This shaft is the middle of a two-stage gear drive that rolls a robot's forearm. It takes torque from a wheel and passes it to the last gear.

Positions run from the outer side of the first bearing. Both bearings are 32005 (25 mm bore, 15 mm wide), at 0 to 15 mm and 88 to 103 mm. The last gear lies at 22 to 62 mm: module 3, 104 teeth, 20°, profile shift -0.4, its axis 174 mm away. The driving wheel lies at 66 to 88 mm, its teeth on the first 18 mm. Its bore is 24.97 mm, with a keyway for an 8 x 7 x 18 key.

The last gear delivers 1,330 N m continuously and 2,660 N m at peak, in both directions, in oil. We build 200 drives a year.

The centre distance leaves 2 x 174 / 3 - 104 = 12 teeth. So few would be undercut, since a standard pinion needs 17. A profile shift of +0.4 cures that, and balances the gear's -0.4 so that the distance stays at 174 mm.

The peak torque here is 2,660 x 12 / 104 = 307 N m. A separate pinion on a 25 mm shaft would have only 3 mm of metal under its teeth, before any keyway. So I cut teeth and shaft from one bar of 16MnCr5: turned, hobbed, carburised, with the seats ground. The teeth are 44 mm wide, 2 mm past the gear at each end.

The wheel's seat is 25.02 mm. Shrunk on with 0.05 mm of interference, the wheel holds about 400 N m by friction, and the key is a reserve. Torsion in that section is 100 MPa before the keyway's notch effect. Shoulders of 30 mm locate the first bearing and the wheel. A hardened shaft whose load reverses can crack at a sharp corner, so both seats meet these shoulders in a radius of 0.5 mm, which clears the bearing's 0.6 mm corner and the 0.8 mm chamfer in the wheel's bore.

The part in build123d (millimetres):

```python
"""Axis 4 pinion shaft. The outer side of the first bearing lies at z = -315, and positions run from there toward +z."""

import math
from typing import NamedTuple
from build123d import *

LEAD_IN = 0.8
CUTTER_R = 11  # inside corners of milled pockets
WAYS = {"+x": ((0, 1, 0), (1, 0, 0)), "-x": ((0, 1, 0), (-1, 0, 0)), "+y": ((1, 0, 0), (0, 1, 0)),
        "-y": ((1, 0, 0), (0, -1, 0)), "+z": ((1, 0, 0), (0, 0, 1)), "-z": ((1, 0, 0), (0, 0, -1))}


def facing(way, x=0, y=0, z=0):
    """The plane through a point that looks that way."""
    return Plane((x, y, z), *WAYS[way])


def polar(r, angle, about=(0, 0)):
    return about[0] + r * math.cos(math.radians(angle)), about[1] + r * math.sin(math.radians(angle))


class Seat(NamedTuple):
    """A milled face or bore: a radius, or a width and a length, cleared from its floor up by height."""
    floor: Plane
    size: float | tuple
    height: float
    mouth: float = 0  # a bore that fits has its lead-in so far above the floor


class Gear(NamedTuple):
    module: float
    teeth: int
    shift: float
    z0: float
    z1: float
    backlash: float = 0.075  # this gear's share of its mesh's play, as hobbed

    @property
    def tip(self):
        return self.module * (self.teeth / 2 + 1 + self.shift)


def level(z):
    return Plane.XY.offset(z)


KEYS = {"large": (32, 18, 80), "small": (8, 7, 18)}  # DIN 6885 A: width, height, length
JOURNAL = 12.51
CASE_RIM = -300
PINION_4 = Gear(3, 12, 0.4, -295, -251)
SHAFT_4_BLANK = [(0, -315), (JOURNAL, -315, -1), (JOURNAL, CASE_RIM, 0.5), (15, CASE_RIM), (15, -295), (PINION_4.tip, -295), (PINION_4.tip, -251), (15, -251), (15, -249),
                 (JOURNAL, -249, 0.5), (JOURNAL, -213, -1), (0, -213)]  # the radii at the shoulders clear the corners of bearing and wheel
SHAFT_KEYS = {"4": (8.5, -238), "5a": (8.5, 130), "5b": (11, 171.5)}


def outline(points):
    """A polygon; a third number rounds that corner, or chamfers it if negative."""
    with BuildSketch() as sketch:
        corners = [p[:2] for p in points]
        clockwise = sum(a[0] * b[1] - a[1] * b[0] for a, b in zip(corners, corners[1:] + corners[:1])) < 0
        Polygon(*(corners[::-1] if clockwise else corners), align=None)
        for x, y, r in (p for p in points if len(p) == 3):
            corner = sketch.vertices().sort_by_distance((x, y, 0))[0]
            fillet(corner, r) if r > 0 else chamfer(corner, -r)
    return sketch.sketch


def oblong(width, length, r=0, at=(0, 0)):
    with BuildSketch() as sketch:
        with Locations(at):
            if 2 * r >= min(width, length):
                SlotOverall(max(width, length), min(width, length), rotation=90 * (length > width))
            elif r:
                RectangleRounded(width, length, r)
            else:
                Rectangle(width, length)
    return sketch.sketch


def disc(r, at=(0, 0)):
    with BuildSketch() as sketch:
        with Locations(at):
            Circle(r)
    return sketch.sketch


def spun(points, plane=Plane.XY):
    """A profile (r, z) revolved about the plane's normal."""
    with BuildPart() as part:
        revolve(Plane.XZ * outline(points), Axis.Z)
    return plane.location * part.part


def prism(sketch, z0, z1, plane=Plane.XY, draft=0, edge=0):
    """A sketch extruded from z0 to z1 above a plane, with draft, and a radius on its far edge."""
    with BuildPart() as part:
        extrude(sketch, abs(z1 - z0), dir=(0, 0, 1), taper=draft)
        if edge:
            fillet(part.faces().sort_by(Axis.Z)[-1].edges(), edge)
        if z1 < z0:
            mirror(about=Plane.XY, mode=Mode.REPLACE)
    return plane.offset(z0).location * part.part


def cut(*tools):
    if tools:
        add(list(tools), mode=Mode.SUBTRACT)


def drill(groups):
    """Cuts holes; threads are plain at their major diameter, with the tap drill three pitches deeper."""
    tools = []
    for holes in groups:
        r, depth = holes.d / 2, holes.depth
        wall = [(0, 0), (r, 0), (r, -depth)]
        if holes.kind == "tap":
            r = (holes.d - holes.pitch) / 2
            wall += [(r, -depth), (r, -(depth := depth + 3 * holes.pitch))]
        point = 0 if holes.kind == "flat" else 0.6 * r
        tool = spun([*wall, (0, -depth - point)])
        tools += [place * tool for place in holes.places()]
    cut(*tools)


def cleared(seat):
    r, top = seat.size, seat.height
    if seat.mouth:
        return spun([(0, 0), (r, 0), (r, seat.mouth - LEAD_IN), (r + LEAD_IN, seat.mouth), (r + LEAD_IN, top), (0, top)], seat.floor)
    return prism(oblong(*r, CUTTER_R) if isinstance(r, tuple) else disc(r), 0, top, seat.floor)


def machine(seats):
    for seat in seats:
        cut(cleared(seat))


def toothed(gear):
    """The outline of a spur gear of 20 degrees, with a tooth on +x."""
    pitch_r, angle = gear.module * gear.teeth / 2, math.radians(20)
    base_r, root_r = pitch_r * math.cos(angle), gear.tip - 2.25 * gear.module
    thickness = gear.module * (math.pi / 2 + 2 * gear.shift * math.tan(angle)) - gear.backlash

    def half(r):
        roll = math.acos(min(base_r / r, 1))
        return math.degrees(thickness / (2 * pitch_r) + math.tan(angle) - angle - math.tan(roll) + roll)

    foot_r, step = max(base_r, root_r), 360 / gear.teeth
    radii = (foot_r, foot_r + 0.4 * (gear.tip - foot_r), gear.tip)
    edges = []
    for k in range(gear.teeth):
        for side in (-1, 1):
            edges.append(Edge.make_three_point_arc(*(polar(r, k * step + side * half(r)) for r in radii)))
            if foot_r > root_r:
                edges.append(Edge.make_line(*(polar(r, k * step + side * half(r)) for r in (root_r, foot_r))))
        edges.append(Edge.make_line(*(polar(gear.tip, k * step + side * half(gear.tip)) for side in (-1, 1))))
        edges.append(Edge.make_line(polar(root_r, k * step + half(root_r)), polar(root_r, (k + 1) * step - half(root_r))))
    return Face(Wire(edges))


KEY_SEATS = {name: Seat(facing("+x", x, 0, z), KEYS["small"][::2], 5) for name, (x, z) in SHAFT_KEYS.items()}
blank = SHAFT_4_BLANK
gear = PINION_4
keyway = None
holes = ()
seats = [KEY_SEATS["4"]]

with BuildPart() as gaps:
    extrude(level(gear.z0) * disc(gear.tip + 1), gear.z1 - gear.z0)
    extrude(level(gear.z0) * toothed(gear), gear.z1 - gear.z0, dir=(0, 0, 1), mode=Mode.SUBTRACT)
with BuildPart() as part:
    revolve(Plane.XZ * outline([(p[0] + 0.5 * (p[0] == gear.tip), *p[1:]) for p in blank]), Axis.Z)
    cut(gaps.part)
    if keyway:
        cut(prism(oblong(keyway[1], keyway[0], at=(keyway[1] / 2, 0)), min(p[1] for p in blank), max(p[1] for p in blank)))
    machine(seats)
    drill(holes)

result = part.part
```
